This cover closes a small gearbox and carries its motor. Positions are x, y from the output shaft, and heights from the case's rim. Steel pins of 2.5 mm stand at (−14.3, −1.3) and (−19.7, 15.3) and end 1.3 and 1.4 mm above the rim; the gears on them end 4.7 and 0.5 mm below it. The first pin takes up to 20 N sideways. The motor, 32 mm across and 46 g, sits on top at (−33.3, 21.6). It has a 6.2 mm collar and two M2 threads 17 mm apart, on a line square to the one towards the second pin. Its shaft stands 6.2 mm from its face and must reach 4.4 mm below the rim. Screws of 2.2 mm enter the case at (1, −14.5), (−33, 2.5) and (−3.5, 14). Grease stays in and dust out; 300,000 a year.

The motor's shaft sets the thickness: 6.2 − 4.4 leaves at most 1.8 mm, so the plate is 1.6 mm. ABS moulds flat enough for this, and one moulding places the motor and the tops of both pins, which keeps the motor's distance from the second pin in a single tool. The case places the output shaft and the pins' feet, so the other centre distances depend on its tool too.

The pin holes are 2.56 mm, a slip fit that lets the cover drop on. At the first pin a boss reaches down 4.4 mm. It stops 0.3 mm above the gear to limit its end play, and gives the pin 5.7 mm of seat: 20 / (2.5 × 5.7) is 1.4 MPa. A 1.1 mm cap closes that hole on top. The second gear needs only a 0.3 mm pad, which leaves 0.2 mm of play, and the motor's face covers most of that hole.

A 6.3 mm hole centres the motor by its collar. Its two screws go in from below before the cover is fitted.

CAD program (build123d, mm):

```python
"""Side gear cover. The output shaft stands at x 106, y 100.5, and the case's rim lies at z 40."""

from itertools import product as pairs
from math import acos, atan2, cos, degrees, dist, radians, sin
from build123d import *

SIDES = (1, -1)  # either side of a centre
RIB = 1.6
DRAFT = 0.6
SMALL_CLEAR = 2.4
PIN_SLIP = 2.56
MOTOR_PINION = (0.5, 12, 0.3)
FIRST_WHEEL, FIRST_PINION = (0.5, 48, -0.3), (0.6, 12, 0.3)
SECOND_WHEEL, SECOND_PINION = (0.6, 46, -0.3), (0.8, 12, 0.3)
SIDE_WHEEL = (0.8, 24, -0.3)
SECOND_LENGTH = 10.2


def polar(radius, angle, about=(0, 0)):
    return about[0] + radius * cos(radians(angle)), about[1] + radius * sin(radians(angle))


def gear_train(output, stages):
    """Centre and angle of each shaft, from the output back to the motor. A stage: wheel, pinion, direction."""
    centres, angles = [output], [0]
    for (module, wheel, _), (_, pinion, _), way in stages:
        centres.append(polar(module * (wheel + pinion) / 2, way, centres[-1]))
        angles.append(way + 180 + 180 / pinion - (angles[-1] - way) * wheel / pinion)
    return centres, angles


SIDE_BRUSH = (106, 100.5)
SIDE_STAGES = ((SIDE_WHEEL, SECOND_PINION, 185), (SECOND_WHEEL, FIRST_PINION, 108), (FIRST_WHEEL, MOTOR_PINION, 155))
SIDE_SHAFTS, SIDE_ANGLES = gear_train(SIDE_BRUSH, SIDE_STAGES)
SIDE_FLOOR, SIDE_RIM, SIDE_SCREWS = 24.6, 40, ((107, 86), (73, 103), (102.5, 114.5))


def disc(diameter, at=(0, 0)):
    return Face(Wire.make_circle(diameter / 2, Plane((*at, 0))))


def discs(diameter, points):
    return [disc(diameter, p[:2]) for p in points]


def path(*steps):
    """A closed outline. A step is a point, or (point on the arc, end of the arc)."""
    edges, here = [], steps[0]
    for step in (*steps[1:], steps[0]):
        curved = isinstance(step[0], tuple)
        end = step[1] if curved else step
        if dist(here, end) > 1e-6:
            edges.append(Edge.make_three_point_arc(here, *step) if curved else Edge.make_line(here, end))
        here = end
    face = Face(Wire(edges))
    return face if face.normal_at().Z > 0 else -face


def hull(circles, inset=0):
    """The outline of a band stretched round circles (centre, radius)."""
    circles, spans = [(c, r - inset) for c, r in circles], []
    for (a, ra), (b, rb) in pairs(circles, circles):
        if dist(a, b) > abs(ra - rb):
            out = degrees(atan2(b[1] - a[1], b[0] - a[0]) - acos((ra - rb) / dist(a, b))) % 360
            reach = [c[0] * cos(radians(out)) + c[1] * sin(radians(out)) + r for c, r in ((a, ra), *circles)]
            if max(reach) < reach[0] + 1e-6:
                spans.append((out, a, ra, b, rb))
    spans.sort()
    steps = [polar(spans[0][2], spans[0][0], spans[0][1])]
    for (out, _, _, b, rb), (on, *_) in zip(spans, spans[1:] + spans[:1]):
        steps += [polar(rb, out, b), (polar(rb, out + (on - out) % 360 / 2, b), polar(rb, on, b))]
    return path(*steps)


def prisms(outlines, z0, z1, draft=DRAFT):
    """Outlines drawn from level z0 to z1, narrowing by the draft. Steps of 3 mm and less go without."""
    solids = []
    for outline in outlines if isinstance(outlines, list) else [outlines]:
        for face in outline.faces():
            solid = Solid.extrude(Pos(0, 0, z0) * face, (0, 0, z1 - z0))
            if draft and (abs(z1 - z0) > 3.01 or draft != DRAFT):
                sides = [f for f in solid.faces() if abs(f.normal_at().Z) < 0.01]
                solid = solid.draft(sides, Plane((0, 0, z0), z_dir=(0, 0, z1 - z0)), draft)
            solids.append(solid)
    return solids


def rise(outlines, z0, z1, draft=DRAFT):
    add(prisms(outlines, z0, z1, draft))


def sink(outlines, z0, z1, draft=DRAFT):
    add(prisms(outlines, z0, z1, draft), mode=Mode.SUBTRACT)


def holes(diameter, points, z0, z1):
    sink(discs(diameter, points), z0, z1, 0)


def motor_screws(centre, way, spacing):
    return [polar(s * spacing / 2, way + 90, centre) for s in SIDES]


def side_outline(inset=0):
    out, second, first, motor = SIDE_SHAFTS
    return hull([(out, 12.8), (second, 16.6), (first, 14.7), (motor, 13), *[(p, 3.1) for p in SIDE_SCREWS]], inset)


_, second, first, motor = SIDE_SHAFTS
face = SIDE_RIM + RIB
with BuildPart() as part:
    rise(side_outline(), SIDE_RIM, face)
    rise(disc(5.4, second), SIDE_RIM, SIDE_FLOOR + SECOND_LENGTH + 0.8)
    rise(disc(5.4, first), SIDE_RIM, SIDE_RIM - 0.3)
    rise(disc(5.4, second), face, face + 1.1)
    holes(PIN_SLIP, [second, first], SIDE_FLOOR, face)
    holes(6.3, [motor], SIDE_RIM, face)
    holes(2.2, motor_screws(motor, SIDE_STAGES[2][2], 17), SIDE_RIM, face)
    holes(SMALL_CLEAR, SIDE_SCREWS, SIDE_RIM, face)

result = part.part
```
